Output of a robot joint: it turns with the bearing's inner ring and carries the next link. Datum: the ring's face, plus outward.

- Ring: bore 42 mm; eight M8 threads on a 66 mm circle. A gear cup's floor lies at -16 mm.
- Motor shaft: 30 mm, ending at -12 mm, with a 30 x 37 x 4 seal. Grease stays inside.
- Cable tube, 25 mm, held on the axis.
- Housing: ends at +9 mm; its lip seal needs a 115 mm track at +7.6 mm.
- Next link: spigot 109 x 17 mm, shoulder at +25 mm. At +14 mm it has ten radial M4 threads (±22, ±54, ±86, ±118, ±150°) and four 5 mm pin holes (±38, ±134°).
- A 2.5 mm rubber band covers the screws.
- Zeroing gauge: 2 mm tip at +1.6 mm and 213°, counter-clockwise as seen from the ring.
- Torque: up to 650 N m.
- 900 a year.

The eight M8 screws must pass 650 N m by friction. At 23 kN each, less a sixth for scatter, they hold 8 x 19 kN x 0.15 x 33 mm, about 760 N m. That preload puts some 335 MPa under each head, more than 6061 bears, so the flange is 7075-T6. It is turned, and hard anodised for the seal.

A 7.5 mm web lies between the ring and the cup for the next link. The cup's wall is 6 mm under the band's groove, where the four pins press with about 99 MPa at 650 N m.

The pilot reaches 15.5 mm into the ring, 0.5 mm short of the gear cup. It has an O-ring groove outside and the shaft seal's pocket in its end.

The 115 mm nose is the outer seal's track. A 30° ramp leads the lip up from a land 1 mm lower, and the gauge's hole sits in that land, clear of the track.

The part in CadQuery (millimetres):

```python
"""Large flange. z = 0 is the joint's centre: the ring's face lies at z = -84, and the brief's plus is -z."""

from math import dist, radians, tan
import cadquery as cq

LEAD = 0.5  # lead-in chamfer
SLIP = 0.015
SEAM_ANGLES = [side * a for a in (22, 54, 86, 118, 150) for side in (1, -1)]  # five a side: they fit one way only
SEAM_SINK = 0.1
SEAM_GAP = 0.3
BAND_GROOVE = 1
RING_SCREWS = 8  # into the bearing's ring
SEAL_WIDTH = 4
PILOT_GROOVE = (2, 1.15)
NOSE_LAND, NOSE_DROP, NOSE_RAMP = 3.2, 1, 30  # the mastering hole lies in a land below the seal's track; a ramp leads the lip up
MASTER_ANGLE = 33
MASTER_PIN = (2, 3)
CLEAR = {3: 3.4, 4: 4.5, 5: 5.5, 6: 6.6, 8: 9}
SUNK_HEAD = 2.24  # ISO 10642, times the thread

radius, face = 63, -93
seam, bright = 16, 6
spigot_r, spigot = 54.5, 17
seam_screw, nose_r = 4, 57.5
seam_pin, pin_angles, master_turn = 5, (38, 134, -134, -38), 180
gear_front, gear_back = -84, -26  # strain wave gear set size 32
cup_length = 42
pilot_r, flange_circle, flange_screw = 21, 33, 8
tube_r = 12.5

flange_r = radius - 1.5
seam_z = face - seam
band_r = flange_r - BAND_GROOVE
screw_z = (bright + seam) / 2
cup_floor = seam_z + spigot + 0.5
cup_z = gear_back - cup_length
pilot_end = cup_z - 0.5
pocket_z = pilot_end - SEAL_WIDTH
land_r = nose_r - NOSE_DROP
pilot_groove_z = gear_front + 0.75 + PILOT_GROOVE[0] / 2
master_z = gear_front - NOSE_LAND / 2
pocket_r = pilot_r - 2.5


def radial(radius, angle, z):
    """A place on a cylinder, its z pointing outward."""
    turn = cq.Location((0, 0, 0), (0, 0, 1), angle)
    return cq.Workplane(cq.Plane(turn * cq.Location((radius, 0, z), (0, 1, 0), 90)))


def broken(profile):
    """A closed profile of (r, z) corners; a third number is that corner's chamfer."""
    points = []
    for k, (r, z, *chamfer_size) in enumerate(profile):
        for other in (profile[k - 1], profile[(k + 1) % len(profile)]) if chamfer_size else ():
            share = chamfer_size[0] / dist((r, z), other[:2])
            points.append((r + (other[0] - r) * share, z + (other[1] - z) * share))
        if not chamfer_size:
            points.append((r, z))
    return points


def turned(profile):
    return cq.Workplane("XZ").polyline(broken(profile)).close().revolve(360, (0, 0), (0, 1))


def sleeve(inner, outer, low, high):
    return [(inner, low), (outer, low), (outer, high), (inner, high)]


def flange_profile():
    """Hard anodised, but for the fits and the bright rim; the seal's track is polished to Ra 0.3."""
    band_end, land = face - SEAM_GAP, gear_front - NOSE_LAND
    return [(tube_r, cup_floor), (spigot_r, cup_floor), (spigot_r, seam_z, LEAD), (flange_r, seam_z, LEAD),
            (flange_r, band_end), (nose_r, band_end), (nose_r, land - NOSE_DROP / tan(radians(NOSE_RAMP))), (land_r, land), (land_r, gear_front, 0.3),
            (pilot_r - SLIP, gear_front), (pilot_r - SLIP, pilot_end, LEAD), (pocket_r, pilot_end, LEAD), (pocket_r, pocket_z), (tube_r, pocket_z, 0.2)]


part = turned(flange_profile())

# an O-ring's groove round the pilot
width, depth = PILOT_GROOVE
part = part.cut(turned(sleeve(pilot_r - depth, pilot_r + 1, pilot_groove_z - width / 2, pilot_groove_z + width / 2)))

part = (
    part.copyWorkplane(cq.Workplane("XY", origin=(0, 0, gear_front)))
    .polarArray(flange_circle, 0, 360, RING_SCREWS)
    .hole(CLEAR[flange_screw], gear_front - cup_floor)
)

# the hole for the mastering pin
diameter, depth = MASTER_PIN
part = part.cut(radial(land_r, MASTER_ANGLE + master_turn, master_z).circle(diameter / 2).extrude(-depth))

# the band's groove, and the holes of screws and pins that it covers
part = part.cut(turned(sleeve(band_r, radius, seam_z + bright, seam_z + seam)))
depth = band_r - spigot_r + 1
head = SUNK_HEAD * seam_screw + 2 * (SEAM_SINK + BAND_GROOVE)  # the countersink's diameter at flange_r
for a in SEAM_ANGLES:
    part = (
        part.copyWorkplane(radial(flange_r, a, seam_z + screw_z))
        .pushPoints([(0, 0)])
        .cskHole(CLEAR[seam_screw], head, 90, depth + BAND_GROOVE)
    )
for a in pin_angles:
    part = part.cut(radial(band_r, a, seam_z + screw_z).circle(seam_pin / 2).extrude(-depth))

result = part
```
